- Job: keep water off a servo motor's encoder (IP67) and carry its cable receptacle, pointing up.
- Datum: flat rear face of the motor's bracket, and the shaft axis.
- Bracket: centring rib 108 across, 4 high. M4 threads at (±26, 58.5), (-26, -58.5) and (32, -55.5).
- Between them lies a soft gasket, 2 thick, to be held at 1.55 however hard the screws are pulled.
- Inside: encoder 65 across, reaching 22.5 back; its wire loop reaches 39.
- Receptacle: centre 20 behind the datum, body 19.6 mm, flange 33 square, four M3 screws on a 26 square, with nylon sealing washers under their heads. A flat gasket 36 square needs a smooth seat under it.
- Room: 70 behind the datum, 65 from the axis to the sides and below, 75 up to the receptacle's seat.
- 12,000 a year.

This is a deep cup with a few accurate faces, so I die-cast it in A380 and mill only those. The wall is 2.5 mm, with 1° of draft outside and 1.5° inside so that it leaves the die along the shaft. The mouth's bore is 108.6 mm, and its draft leaves about 0.25 mm a side over the rib.

The gasket must not depend on screw torque. Four feet, 7.4 mm across, stand 1.55 mm below the sealing face and land metal to metal on the bracket. Face and feet are milled in one set-up, so their step holds. The screws pass through ears 4.5 mm thick outside the cup. As one of the four threads is set off, the cover goes on one way only.

The receptacle's seat is a raised flat, milled at 66 mm above the axis. The metal under it is at least 4.5 mm thick, enough for M3 threads cut straight into it.

The part in build123d (millimetres):

```python
"""Encoder cover.

z runs along the shaft toward the rear, from the finished mouth, which lies 1.55 behind the brief's datum; y is up.
A name that ends in _AT is a distance behind the motor's front flange face, which lies 177 ahead of that datum.
"""

from math import cos, radians, sin
from build123d import *

STOCK = 0.5                              # left on the casting for machining
BIG_GASKET_GAP = 1.55
CLEAR = {3: 3.4, 4: 4.5, 5: 5.5}         # clearance holes by thread
FLANGE = 130
HALF = FLANGE / 2
FRAME_END_AT = 169
BRACKET_T = 8
COVER_AT, COVER_END_AT = FRAME_END_AT + BRACKET_T + BIG_GASKET_GAP, 222
COVER_L = COVER_END_AT - COVER_AT
COVER_R, COVER_WALL, COVER_DRAFT = 56.8, 2.5, 1
BAND_R, BAND_HALF = 60, 41.5
SIDE_RIB_X, SIDE_RIB_W = 60.3, 10.5      # the rib on each side: its reach from the axis, and its width
SOCKET_SEAT_HALF, SOCKET_SEAT_Y, SOCKET_SEAT_T, SOCKET_SEAT_STOCK = 21.8, 66, 4.5, 1.1
COVER_SCREW, COVER_EAR_D, COVER_EAR_T = (26, 58.5), 9, 4.5
COVER_CLOCK = 6                          # degrees by which one ear underneath is set off, so that the cover fits one way only
COVER_FOOT_D = 7.4
SOCKET_AT = 197
SOCKET_PITCH = 26
SOCKET_HOLE = 20
UP = (Align.CENTER, Align.CENTER, Align.MIN)
DOWN = (Align.CENTER, Align.CENTER, Align.MAX)


def turned(point, degrees):
    a = radians(degrees)
    return point[0] * cos(a) - point[1] * sin(a), point[0] * sin(a) + point[1] * cos(a)


def corners(point):
    return [(sx * point[0], sy * point[1]) for sx, sy in ((1, 1), (-1, 1), (-1, -1), (1, -1))]


COVER_SCREWS = [*corners(COVER_SCREW)[:3], turned(corners(COVER_SCREW)[3], COVER_CLOCK)]
SOCKET_SCREWS = corners((SOCKET_PITCH / 2, SOCKET_PITCH / 2))


def cover_outline(inset=0, inside=False, z=0):
    """The encoder cover at its mouth: a round cup with a raised band and the receptacle's seat; outside it has a rib on each side."""
    top = SOCKET_SEAT_Y - SOCKET_SEAT_T - (inset - COVER_WALL) if inside else SOCKET_SEAT_Y + SOCKET_SEAT_STOCK - inset
    with BuildSketch(Plane.XY.offset(z)) as sketch:
        Circle(BAND_R - inset)
        Rectangle(2 * (BAND_HALF - inset), HALF, align=(Align.CENTER, Align.MIN), mode=Mode.INTERSECT)
        Circle(COVER_R - inset)
        Rectangle(2 * (SOCKET_SEAT_HALF - inset), top, align=(Align.CENTER, Align.MIN))
        if not inside:
            Rectangle(2 * (SIDE_RIB_X - inset), SIDE_RIB_W - 2 * inset)
        hollow = [v for v in sketch.vertices() if abs(Vector(v).length - COVER_R + inset) < 1e-3 or abs(abs(v.X) - SOCKET_SEAT_HALF + inset) < 1e-3 and v.Y < top - 1]
        proud = [Vector(v) for v in sketch.vertices() if v not in hollow]
        fillet([v for v in hollow if abs(v.Y) > 1], 1)
        fillet([sketch.vertices().sort_by_distance(p)[0] for p in proud if abs(p.Y) > 1], 2.5 if inside else 2)
    return sketch.sketch


def ears_outline(d):
    """The cover's four screw ears, each on a neck that runs toward the axis."""
    with BuildSketch() as sketch:
        for x, y in COVER_SCREWS:
            way = Vector(x, y).normalized()
            SlotCenterPoint(way * (Vector(x, y).length - d / 2), (x, y), d)
    return sketch.sketch


def drafted(sketch, amount, degrees):
    """The sketch extruded along z by amount, up or down, with all its walls leaning inward."""
    solids = []
    for face in sketch.faces():
        with BuildPart() as part:
            extrude(face, amount=amount, dir=(0, 0, 1))
            draft([f for f in part.faces() if abs(f.normal_at().Z) < 0.5], Plane(face.center(), z_dir=(0, 0, amount)), degrees)
        solids.append(part.part)
    return solids


def cover_casting():
    """The encoder cover as it leaves the die; z = 0 is its finished mouth."""
    with BuildPart() as part:
        add(drafted(cover_outline(z=-STOCK), COVER_L + STOCK, COVER_DRAFT))
        fillet(part.faces().sort_by(Axis.Z)[-1].edges(), 1)
        with Locations((0, 0, -STOCK)):
            add(drafted(ears_outline(COVER_EAR_D), COVER_EAR_T + STOCK, 3))
        with BuildPart(mode=Mode.SUBTRACT) as room:
            add(drafted(cover_outline(COVER_WALL, True, -STOCK), COVER_L - COVER_WALL + STOCK, 1.5))
            fillet(room.faces().sort_by(Axis.Z)[-1].edges(), 1)
        with Locations(*[(x, y, -BIG_GASKET_GAP - STOCK) for x, y in COVER_SCREWS]):
            Cone(COVER_FOOT_D / 2 + 0.3, COVER_FOOT_D / 2 + 0.45, BIG_GASKET_GAP, align=UP)
            Cone(CLEAR[4] / 2 + 0.3, CLEAR[4] / 2, BIG_GASKET_GAP + STOCK + COVER_EAR_T, align=UP, mode=Mode.SUBTRACT)
    return part.part


seat = Plane((0, SOCKET_SEAT_Y, SOCKET_AT - COVER_AT), x_dir=(-1, 0, 0), z_dir=(0, 1, 0))
with BuildPart() as part:
    add(cover_casting())
    # the sealing face and the four feet are milled in one set-up
    with BuildSketch():
        Circle(FLANGE)
        with Locations(*COVER_SCREWS):
            Circle(COVER_FOOT_D / 2, mode=Mode.SUBTRACT)
    extrude(amount=-BIG_GASKET_GAP, mode=Mode.SUBTRACT)
    with Locations((0, 0, -BIG_GASKET_GAP)):
        Cylinder(FLANGE, 2 * STOCK, align=DOWN, mode=Mode.SUBTRACT)
    with Locations(seat):
        Box(FLANGE, FLANGE, 4 * SOCKET_SEAT_STOCK, align=UP, mode=Mode.SUBTRACT)
        Cylinder(SOCKET_HOLE / 2, 2 * SOCKET_SEAT_T, align=DOWN, mode=Mode.SUBTRACT)
        with Locations(*SOCKET_SCREWS):
            Cylinder(3 / 2, 2 * SOCKET_SEAT_T, align=DOWN, mode=Mode.SUBTRACT)

result = part.part
```
